When a robot loses power, a pin rises beside each motor shaft and must catch something that turns with it. That piece is wanted here. Heights are from the pin's seat.

- Shaft: 29.96 mm across, up to 3,030 rpm.
- Pin: its head is 10 mm across, centred 44.5 mm from the shaft's axis. It fills 0 to 4 mm when lowered and 3 to 7 mm when raised.
- The piece lies on a bronze shim whose top is at 4.75 mm. A second shim presses on it from above with 320 N. Both are 42 mm across and turn with the shaft.
- It must slip between them at about 1.7 N m, so that a sudden stop spares the gear.
- The pin must catch within a quarter turn, in either direction.
- Fixed posts stand from 47.1 mm radius outward.
- The stop is sudden, so inertia counts.
- 12,000 a year.

Catching within a quarter turn, both ways, gives four equal arms. The pin stops the piece dead, so it should be light: a flat star only 1.5 mm thick. Hard 301 spring strip takes the blows and the rubbing of the bronze, and a compound die blanks hole and outline in one stroke, so they stay concentric.

At 4.75 to 6.25 mm the star passes 0.75 mm above the lowered pin and lies fully within the raised head. The arms reach 42.4 mm radius. They overlap the head by 2.9 mm and miss the posts by 4.7 mm.

The arms taper from 7 mm at the root to 4 mm at the tip, where weight costs most inertia. At slip the pin pushes with 1.7 N m / 41.5 mm = 41 N, which bends the root at 41 × 16.5 / (1.5 × 7² / 6) = 55 MPa. The shock is far harder. At 3,030 rpm (317 rad/s) the star, with 8.9 kg mm² of inertia, carries ½ × 8.9e-6 × 317² = 0.45 J. Full-hard 301 yields at about 965 MPa, which an arm reaches at 720 N and 0.22 mm of bending, so it takes only ½ × 720 × 0.22 = 79 N mm, or 0.08 J. A catch from full speed therefore bends the arm for good, by some tenths of a millimetre. Thicker strip would not help, as its weight grows in step with its strength. The drive's designer is therefore asked to slow the shaft below 1,100 rpm at an emergency stop, while there is still power, before the drive lets the pin rise. When the power itself fails, the drive cannot be counted on for that, and the pin may catch at full speed. An arm bent so little still holds the 41 N, but a star that has caught above 1,100 rpm must be replaced before the robot runs again. Nobody sees the star from outside, so the drive's designer is also asked to store the shaft's speed as the pin is let go, and after such a catch to keep the joint from starting until a new star is confirmed.

The bore is 30.16 mm and plain, so the star can turn on the shaft when the shims let it slip.

CAD program (CadQuery, mm):

```python
"""Large brake star. z = 0 is its underside, 4.75 mm above the pin's seat."""

import math
import cadquery as cq

EASE = 0.02
REAR_R = 15  # bore of the rear bearing
STAR_R, STAR_HUB = 42.4, 25  # clutch of the brake
STAR_ARMS, STAR_T, STAR_TIP_W, STAR_ROOT_W, STAR_PLAY = 4, 1.5, 4, 7, 0.1  # light, because the pin stops it dead
ROOT_FILLET, TIP_FILLET = 3, 1

STEM = REAR_R - EASE  # radius of the shaft above the rear bearing


def star_outline():
    root, side = STAR_ROOT_W / 2, STAR_TIP_W / 2
    tip = math.sqrt(STAR_R ** 2 - side ** 2)
    arm = [(STAR_HUB, -root), (tip, -side), (tip, side), (STAR_HUB, root)]
    angles = [2 * math.pi * k / STAR_ARMS for k in range(STAR_ARMS)]
    return [(x * math.cos(a) - y * math.sin(a), x * math.sin(a) + y * math.cos(a)) for a in angles for x, y in arm]


middle = (STAR_HUB + STAR_R) / 2  # parts the corners at the roots from those at the tips

star = (
    cq.Workplane("XY")
    .polyline(star_outline())
    .close()
    .extrude(STAR_T)
)
star = star.edges("|Z").filter(lambda e: e.Center().Length < middle).fillet(ROOT_FILLET)
star = star.edges("|Z").filter(lambda e: e.Center().Length > middle).fillet(TIP_FILLET)
star = star.faces(">Z").workplane(origin=(0, 0, 0)).hole(2 * (STEM + STAR_PLAY))

result = star
```
